- Hangs a horizontal swing arm under the elbow shaft of a manipulator.
- Datum: elbow axis, x along the arm, z = 0 at the arm's top.
- Arm: 80 mm square tube; four 5 mm ribs on its sides at x = ±26 reach out to y = ±70. All join this part.
- Above: the shaft's flange, 156 × 144 mm, with M12 threads at x = −65, 0 and 65, y = ±58.
- The arm must be trimmed level once it hangs.
- Air tubes pass the centre through a 40 mm hole in the arm.
- Bending: 1,090 N m along the arm.
- Forty needed a year.

The four corner screws share the moment at x = ±65, which makes 1,090 N m × 65 / 16,900 mm² = 4.2 kN each. They sit 18 mm outside the arm's wall, so the plate bends along that line. With about 45 mm of plate behind each corner screw, 10 mm thickness sees roughly 100 MPa before the ribs help. I use S355 for the margin.

The outline matches the shaft's flange, 156 × 144 mm. The middle has a 40 mm hole in line with the arm's, so the tubes meet no step.

The blank is laser-cut. The six 13.5 mm clearance holes and four M10 threads, for jack screws that push on the shaft's flange to trim the arm, are made after the arm and ribs are welded on, since the welds move the plate. The screws' 1.5 mm of play lets the arm tilt a little when the jacks trim it.

The model, in build123d:

```python
"""Arm flange."""

from math import radians, tan
from build123d import *

ELBOW_FLANGE = (156, 144)
ARM_FLANGE_T = 10
ELBOW_SCREWS = [(x, y) for x in (-65, 0, 65) for y in (58, -58)]
ELBOW_JACKS = [(x, y) for x in (-43, 43) for y in (58, -58)]
CLEAR = {3: 3.4, 4: 4.5, 5: 5.5, 6: 6.6, 8: 9, 10: 11, 12: 13.5, 16: 18}
UP = (0, 0, 1)
ON_BASE = (Align.CENTER, Align.CENTER, Align.MIN)


def outline(*corners):
    """A flat outline through corners (x, y) or (x, y, radius)."""
    with BuildSketch(mode=Mode.PRIVATE) as sketch:
        points = [c[:2] for c in corners]
        area = sum(a[0] * b[1] - a[1] * b[0] for a, b in zip(points, points[1:] + points[:1]))
        Polygon(*(points if area > 0 else points[::-1]), align=None)
        for corner in corners:
            if len(corner) > 2:
                fillet(sketch.vertices().sort_by_distance(corner[:2])[0], corner[2])
    return sketch.sketch


def both_halves(*corners):
    """The corners of the right half, and their mirror image."""
    return [*corners, *((-c[0], *c[1:]) for c in reversed(corners))]


def at(point, axis=UP):
    return Plane(origin=point, z_dir=axis).location


def bore(points, way, diameter, depth, blind=False):
    """Holes from the points along the way; a blind one ends in the drill's point."""
    with Locations(*(at(p, way) for p in points)):
        Cylinder(diameter / 2, depth, align=ON_BASE, mode=Mode.SUBTRACT)
        if blind:
            with Locations((0, 0, depth)):
                Cone(diameter / 2, 0, diameter / 2 / tan(radians(59)), align=ON_BASE, mode=Mode.SUBTRACT)


def pierce(points, diameter, thickness):
    bore([(x, y, 0) for x, y in points], UP, diameter, thickness)


def elbow_plate(thickness):
    x, y = ELBOW_FLANGE[0] / 2, ELBOW_FLANGE[1] / 2
    extrude(outline(*both_halves((x, -y, 3), (x, y, 3))), thickness)


with BuildPart() as p:
    elbow_plate(ARM_FLANGE_T)
    pierce([(0, 0)], 40, ARM_FLANGE_T)
    pierce(ELBOW_SCREWS, CLEAR[12], ARM_FLANGE_T)
    pierce(ELBOW_JACKS, 10, ARM_FLANGE_T)

result = p.part
```
